Design the rear housing for a 9 inch touchscreen on a robot's mast, 1.2 m above the floor in a public library. Quantity is 200 a year, over several years.

Origin at the centre of the glass, z toward the viewer. A bezel, 248 × 176 mm with 14 mm corners and centred 7 mm below the origin, meets your rim at z = -8. It is held by M3 screws at (±111, ±55). The screen's body is 210 × 126 mm and ends at z = -30. Behind it, to -34, lies a metal plate that carries the screen's weight and the force of touching. The neck's flat face is at z = -45.

M4 screws pass from the plate to the neck at (±70, -83) and (±70, -61), and from behind into the screen at (±37.5, ±37.5). Both sets get tightened hard. Two cables come through the neck behind y = -79, x = 0. The outside must look finished without painting.

This is a five-sided box with a dozen bosses and a visible surface. A print would need sanding and paint, and folded sheet would need its bosses added. Injection-moulded ABS comes out coloured and finished. The mould is a lot for 200 a year, but it serves several years and stays simple: everything draws along z, with no slides.

The wall is 3 mm, the sides have 1.5° of draft, and the back edge is rounded 7 mm.

Eight short bosses rise from the floor to z = -34, each 10.4 mm wide with a 7 mm hole that runs through the back too. They fill the gap between the plate and the neck, or the heads of the screen's screws, so the back does not bend. But bare ABS does not stand hard tightening: an M4 screw of class 8.8 at 3 Nm pulls with about 3.75 kN, which would put 92 MPa on the 41 mm² of an 8.5 mm boss with a 4.5 mm hole, and ABS yields at about 40 MPa. So each hole takes a sleeve of C45 steel, 7 mm outside, 4.5 mm inside and 10.9 mm long, which bears the pull. The screen's screws must have flanged button heads, 9.4 mm wide: a plain one of 7.6 mm would overlap the ABS round a sleeve by only 0.3 mm, and hardly hold the back. It presses on the aluminium plate with 166 MPa; a 6 mm sleeve would press with 303 MPa, and the plate yields at about 190 MPa. The neck is nylon, and its plain inserts, 5 mm wide, would meet only 3.7 mm² of a sleeve's 22.6 mm². Its designer is therefore asked for headed M4 inserts, 8 mm across the head and set flush with the neck's face. The bosses' walls are 1.8 mm thick at the floor, thin enough not to leave sink marks.

Four tall bosses reach the rim for the bezel. Their 4 mm bores are straight for the top 6 mm, to take threaded inserts, and taper below so that the core pins let go. At the floor this leaves the boss walls 2.8 mm thick on a back of 3 mm, where 60%, or 1.8 mm, is the usual limit. On a plain floor they would make a spot 3.7 mm thick, and sink marks would show on the unpainted outside. So the bores and a ring 2 mm wide round each tall boss go 1 mm into the floor, which brings the thickest spot down to 3 mm, no more than the back itself. A window of 40 × 16 mm at y = -79 passes the cables.

CAD program (FreeCAD, mm):

```python
"""Head shell."""

import math
import FreeCAD as App
import Part
from FreeCAD import Vector

WALL = 3
DRAFT = 1  # degrees; the sides lean by 1.5 times this, the bosses by 0.6 times
HEAD_W, HEAD_H, HEAD_D, HEAD_R, HEAD_DROP, BEZEL_T = 248, 176, 45, 14, 7, 8
VESA = [(x, y) for x in (-37.5, 37.5) for y in (-37.5, 37.5)]  # VESA 75
BEZEL_SCREWS = [(x, y) for x in (-111, 111) for y in (-55, 55)]
SLEEVE_D = 7  # steel sleeves, 4.5 inside and 10.9 long, bear the pull of the M4 screws
RING_D, RING_DEPTH = 12.7, 1  # a recess round the foot of each tall boss, against sink marks
UP = Vector(0, 0, 1)
LEAN = math.tan(math.radians(DRAFT))


def level(points, z):
    return [Vector(x, y, z) for x, y in points]


def outline(x0, x1, y0, y1, z, r):
    """A closed rectangular outline with rounded corners."""
    corners = [(x1 - r, y1 - r, 0), (x0 + r, y1 - r, 90), (x0 + r, y0 + r, 180), (x1 - r, y0 + r, 270)]
    arcs = [Part.makeCircle(r, Vector(x, y, z), UP, a, a + 90) for x, y, a in corners]
    edges = []
    for arc, following in zip(arcs, arcs[1:] + arcs[:1]):
        edges += [arc, Part.makeLine(arc.Vertexes[-1].Point, following.Vertexes[0].Point)]
    return Part.Wire(edges)


def block(x0, x1, y0, y1, z0, z1, r):
    """A box between these faces, with its upright edges rounded."""
    return Part.Face(outline(x0, x1, y0, y1, z0, r)).extrude(Vector(0, 0, z1 - z0))


def rods(d, points, length):
    return [Part.makeCylinder(d / 2, length, p, UP) for p in points]


NECK_SCREWS, HEAD_WINDOW = [(x, y) for x in (-70, 70) for y in (-83, -61)], (-20, 20, -87, -71)
HEAD_PLATE_T = 4
SCREEN_D = 30


def head_body(inset=0):
    """The head behind its bezel, or the room inside its wall; the glass lies at z = 0."""
    bottom = inset - HEAD_D
    lean = (-BEZEL_T - bottom) * math.tan(math.radians(1.5 * DRAFT))
    sections = []
    for z, offset in ((-BEZEL_T, inset), (bottom, inset + lean)):
        w, h = HEAD_W / 2 - offset, HEAD_H / 2 - offset
        sections.append(outline(-w, w, -HEAD_DROP - h, -HEAD_DROP + h, z, HEAD_R - offset))
    body = Part.makeLoft(sections, True, True)
    return body.makeFillet(7 - inset, [e for e in body.Edges if e.CenterOfMass.z < bottom + 0.01])


def boss(d, bore, floor, top, spots):
    """Moulded bosses with draft, standing on the floor."""
    r, lean = d / 2, (top - floor) * LEAN * 0.6
    solid = Part.makeCone(r + lean, r, top - floor, Vector(0, 0, floor), UP)
    if top - floor > 4 * bore:
        solid = solid.cut(Part.makeCylinder(bore / 2, 6, Vector(0, 0, top - 6), UP))
        solid = solid.cut(Part.makeCone(bore / 2 - 0.1 - lean, bore / 2 - 0.1, top - 6 - floor, Vector(0, 0, floor), UP))
    else:
        solid = solid.cut(Part.makeCylinder(bore / 2, top - floor, Vector(0, 0, floor), UP))
    return [solid.translated(Vector(x, y, 0)) for x, y in spots]


floor = WALL - HEAD_D
p = head_body().cut(head_body(WALL))
p = p.fuse(boss(10.4, SLEEVE_D, floor, -SCREEN_D - HEAD_PLATE_T, VESA + NECK_SCREWS))
p = p.cut(rods(RING_D, level(BEZEL_SCREWS, floor - RING_DEPTH), 2 * RING_DEPTH))  # clears the rounded inside edge too
p = p.fuse(boss(8, 4, floor - RING_DEPTH, -BEZEL_T, BEZEL_SCREWS))
p = p.cut(rods(SLEEVE_D, level(VESA + NECK_SCREWS, -HEAD_D), WALL))
p = p.cut(block(*HEAD_WINDOW, -HEAD_D, floor, 5))

result = p
Part.show(result)
```
